The battery and electrics box of an outdoor carrier needs a cover that keeps out rain and hose water and that one person can lift off. The box's rim is 1,320 x 500 mm, with foam tape along it that is compressed to 4 mm by two steel bars standing 4 mm above the rim, on lines 219 mm either side of the middle. Six M5 screws go into those bars, at the middle and 300 mm either way, and four M10 frame bolts pass through 410 mm either way; a loaded sub-frame rests on top over the bars with about 10.6 kN in all, and 300 lids are needed a year.

The frame's weight passes straight through the sheet into the bars, so the lid is only squeezed there and needn't be strong in bending. That allows aluminium. In 2.5 mm 5052 it weighs about 4.8 kg, where steel would be near 14, and scratched edges won't rust.

It is laser cut and bent into a shallow tray. The inside measures 1,324 x 504 mm, 2 mm clear of the rim all round. The lips are 15 mm deep and hang 8.5 mm below the rim's top face, so water drips off outside the foam. They stop 5 mm short of each corner, which lets all four be bent without meeting, and nothing needs welding.

The screw holes are 6.6 mm for M5 and the frame bolts' holes 12.5 mm for M10. That takes up the welding errors of a long box. Powder coating finishes it.

All ten holes lie inside the foam, so each needs a seal of its own against hose water. An M5 cap screw's 8.5 mm head alone would overlap its hole by only 0.95 mm, and by 0.15 mm where the screw stands hard to one side. So a rubber-faced steel washer, 16 mm across, goes under each of the six screw heads and overlaps the hole by over 3 mm wherever the screw stands. It is at most 3 mm thick, which leaves 4.5 mm of a 10 mm screw for the 4 mm bar. A ring of non-setting sealant goes round each frame bolt's hole on both faces of the lid, and is renewed whenever the sub-frame or the lid has been lifted.

The model, in OpenSCAD:

```openscad
// Box lid. Drawn on its back; its lips hang over the box's rim.

$fn = 96;
eps = 0.1;

SIDES = [-1, 1];
CLEARANCE_HOLE = 6.6;  // M6
NUT_HOLE = 12.5;  // M10
FRAME_W = 40;
BEARER_PITCH = 300;
LUG = 40;
BOX_BOLT_Y = 219;
BOX_BOLT_X = 1.5 * BEARER_PITCH - (FRAME_W + LUG) / 2;
BOX_L = 1280;
BOX_W = 400;
BOX_FLANGE = 50;
PANEL_FLANGE = 20;
RIM_L = BOX_L + 2 * PANEL_FLANGE;
RIM_W = BOX_W + 2 * BOX_FLANGE;
LID_T = 2.5;
LID_H = 15;
LID_L = RIM_L + 4;
LID_W = RIM_W + 4;
LID_SCREW_X = [-BEARER_PITCH, 0, BEARER_PITCH];

BOX_BOLTS = [for (a = SIDES, b = SIDES) [a * BOX_BOLT_X, b * BOX_BOLT_Y]];
LID_SCREWS = [for (side = SIDES, x = LID_SCREW_X) [x, side * BOX_BOLT_Y]];

LIP_RELIEF = 5;  // each lip of a tray stops this far short of the next

// A rectangle that stands on y = 0, with its two lower corners rounded.
module trough(width, height, r) {
    hull() {
        for (side = SIDES)
            translate([side * (width / 2 - r), r]) circle(r);
        translate([-width / 2, r]) square([width, height - r]);
    }
}

// The section of a sheet with both ends bent up, with an inside radius of one thickness.
module bent_section(span, t, h) {
    difference() {
        trough(span + 2 * t, h, 2 * t);
        translate([0, t]) trough(span, h, t);
    }
}

// A sheet with four lips bent up; length and width are inside them.
module tray(length, width, t, h) {
    rotate([90, 0, 0])
        linear_extrude(width - 2 * LIP_RELIEF, center = true)
            bent_section(length, t, h);
    rotate([90, 0, 90])
        linear_extrude(length - 2 * LIP_RELIEF, center = true)
            bent_section(width, t, h);
}

module holes(d, points) {
    for (p = points)
        translate([p[0], p[1], -eps]) cylinder(d = d, h = LID_T + 2 * eps);
}

difference() {
    tray(LID_L, LID_W, LID_T, LID_H);
    // All lie inside the foam: sealant goes round the frame bolts' holes, on both faces, and sealing washers under the screws' heads
    holes(NUT_HOLE, BOX_BOLTS);
    holes(CLEARANCE_HOLE, LID_SCREWS);
}
```
